Each wheel of a small toy car is driven and carried by one of these. Datum: outer face of the gear wall, outward positive (mm).

- Wall: plain bore 3.8, from 0 to −1.4.
- Gear cover: inner face at 3.4; plain bore 4.8 from there to 7.7, with a mouth 5.5 across.
- Mating gear: 32 teeth, module 0.6, 20°, shift +0.25, centre 19.5 away, teeth from 0.3 to 3.0.
- The case leaves a radius of 10.8 round the axis.
- Wheel: its socket, 4.7 across with flats 3.8 apart at the mouth, runs from 8.9 to a seat at 15.3. A 2 x 6 tapping screw holds it through a 1.3 web.
- Runs at up to 450 rpm, greased.
- Abuse: 0.34 N·m between wheel and mating gear; 67 N outward pull.
- 800,000 a year.

The part is gear, shaft and bearing journal at once. Acetal runs well in plain plastic bores and holds a screw thread, so all of it is one injection moulding.

The gear has 32 teeth with the same +0.25 shift as its mate, which fills the 19.5 mm centre distance. The twist puts 0.34 / 0.00975 = 35 N on a tooth. With teeth 2.7 mm wide and 1.2 mm thick at the root, that is about 41 MPa where one tooth carries alone.

A 3.6 mm journal runs in the wall and a 4.6 mm one in the cover, each with about 0.2 mm of play. Between them a 6 mm collar floats by 0.2 mm. In the pull test it bears on the rim of the cover's bore, with about 67 / (0.785 × (6² − 5.5²)) = 15 MPa.

Beyond the cover two flats drive the wheel. A hole runs right through. Its outer 5.6 mm is the screw's pilot, and the rest keeps the core from being a thick lump. The gear's web is sunk 0.5 mm on both faces.

The model, in CadQuery:

```python
"""Axle gear. The gear with its stub: a journal each side, then two flats for the wheel."""

import math
import cadquery as cq

DRAFT = 0.6
LEAD = 0.3  # lead-in of bores and shaft ends
FIT = 0.1  # play a side between mouldings
HALF_WIDTH = 30
WEB = 1.3
SCREW_POCKET = 1.9
WHEEL_PILOT_D = 1.6
PRESSURE_ANGLE, BACKLASH = 20, 0.1
AXLE_TEETH = 32
AXLE_MODULE, AXLE_SHIFT = 0.6, 0.25
CASE_X = 11.5  # outer face of the chassis wall; the heights below count from it
INNER_ROW = (0.3, 3)
CASE_LOW = 3.4
COVER_BOSS = 7.7
INNER_JOURNAL_D = 3.6
STUB_D = 4.6
STUB_FLATS = 3.7
STUB_PILOT = 5.6
STUB_END = HALF_WIDTH - SCREW_POCKET - WEB - CASE_X
BAY_HALF = 10.1
SLOPE = math.tan(math.radians(DRAFT))


def tip_radius(teeth, shift, module):
    return module * (teeth / 2 + shift + (1 if teeth > 12 else 0.8))


def teeth_row(teeth, shift, z0, z1, module):
    """An involute spur gear with round roots and one tooth on +x."""
    alpha, pitch = math.radians(PRESSURE_ANGLE), module * teeth / 2
    base, root, tip = pitch * math.cos(alpha), pitch + module * (shift - 1.25), tip_radius(teeth, shift, module)
    half = (module * (math.pi / 2 + 2 * shift * math.tan(alpha)) - BACKLASH / 2) / 2 / pitch + math.tan(alpha) - alpha

    def flank(r):
        roll = math.acos(min(base / r, 1))
        return half - math.tan(roll) + roll

    def polar(r, a):
        return r * math.cos(a), r * math.sin(a)

    foot, step = root + 0.25 * module, 2 * math.pi / teeth
    radii = [foot + (tip - foot) * k / 4 for k in range(5)]
    outline = cq.Workplane("XY", origin=(0, 0, z0)).moveTo(*polar(foot, -flank(foot)))
    for a in (k * step for k in range(teeth)):
        rising = [polar(r, a - flank(r)) for r in radii]
        falling = [polar(r, a + flank(r)) for r in reversed(radii)]
        outline = (
            outline.spline(rising[1:], includeCurrent=True)
            .lineTo(*falling[0])
            .spline(falling[1:], includeCurrent=True)
            .threePointArc(polar(root, a + step / 2), polar(foot, a + step - flank(foot)))
        )
    return outline.close().extrude(z1 - z0)


def web_recess(teeth, shift, z, hub_d, module):
    """Both faces of a large gear are sunk between hub and rim."""
    return (
        cq.Workplane("XY", origin=(0, 0, z))
        .circle(tip_radius(teeth, shift, module) - 5 * module)
        .circle(hub_d / 2)
        .extrude(0.5)
    )


inner_end, collar_d, flats_z = BAY_HALF - CASE_X - 0.2, STUB_D + 1.4, COVER_BOSS + 0.4
root, tip = (STUB_D / 2 + (COVER_BOSS - z) * SLOPE for z in (CASE_LOW - FIT, STUB_END - LEAD))

stub = (
    cq.Workplane("XZ")
    .polyline([
        (0, inner_end),
        (INNER_JOURNAL_D / 2 - LEAD / 2, inner_end),
        (INNER_JOURNAL_D / 2, inner_end + LEAD),
        (INNER_JOURNAL_D / 2, FIT),
        (collar_d / 2, FIT),
        (collar_d / 2, CASE_LOW - FIT),
        (root, CASE_LOW - FIT),
        (tip, STUB_END - LEAD),
        (tip - LEAD, STUB_END),
        (0, STUB_END),
    ])
    .close()
    .revolve(360, (0, 0, 0), (0, 1, 0))
)

# the flats, drafted toward the end of the stub
flat = (
    cq.Workplane("XZ")
    .polyline([
        (STUB_FLATS / 2, flats_z),
        (STUB_D, flats_z),
        (STUB_D, STUB_END),
        (STUB_FLATS / 2 - (STUB_END - flats_z) * SLOPE, STUB_END),
    ])
    .close()
    .extrude(STUB_D, both=True)
)

# the bore, drafted from both ends to its narrowest at the foot of the pilot, with a lead-in at the wheel
pilot_z = STUB_END - STUB_PILOT
mouth = WHEEL_PILOT_D / 2 + STUB_PILOT * SLOPE
lead = 0.1 / (1 - SLOPE)
bore = (
    cq.Workplane("XZ")
    .polyline([
        (0, inner_end),
        (WHEEL_PILOT_D / 2 + (pilot_z - inner_end) * SLOPE, inner_end),
        (WHEEL_PILOT_D / 2, pilot_z),
        (mouth - lead * SLOPE, STUB_END - lead),
        (mouth + 0.1, STUB_END),
        (0, STUB_END),
    ])
    .close()
    .revolve(360, (0, 0, 0), (0, 1, 0))
)

gear = (
    teeth_row(AXLE_TEETH, AXLE_SHIFT, *INNER_ROW, AXLE_MODULE)
    .cut(web_recess(AXLE_TEETH, AXLE_SHIFT, INNER_ROW[0], collar_d, AXLE_MODULE))
    .cut(web_recess(AXLE_TEETH, AXLE_SHIFT, INNER_ROW[1] - 0.5, collar_d, AXLE_MODULE))
    .union(stub)
    .cut(flat)
    .cut(flat.mirror("YZ"))
    .cut(bore)
)

result = gear
```
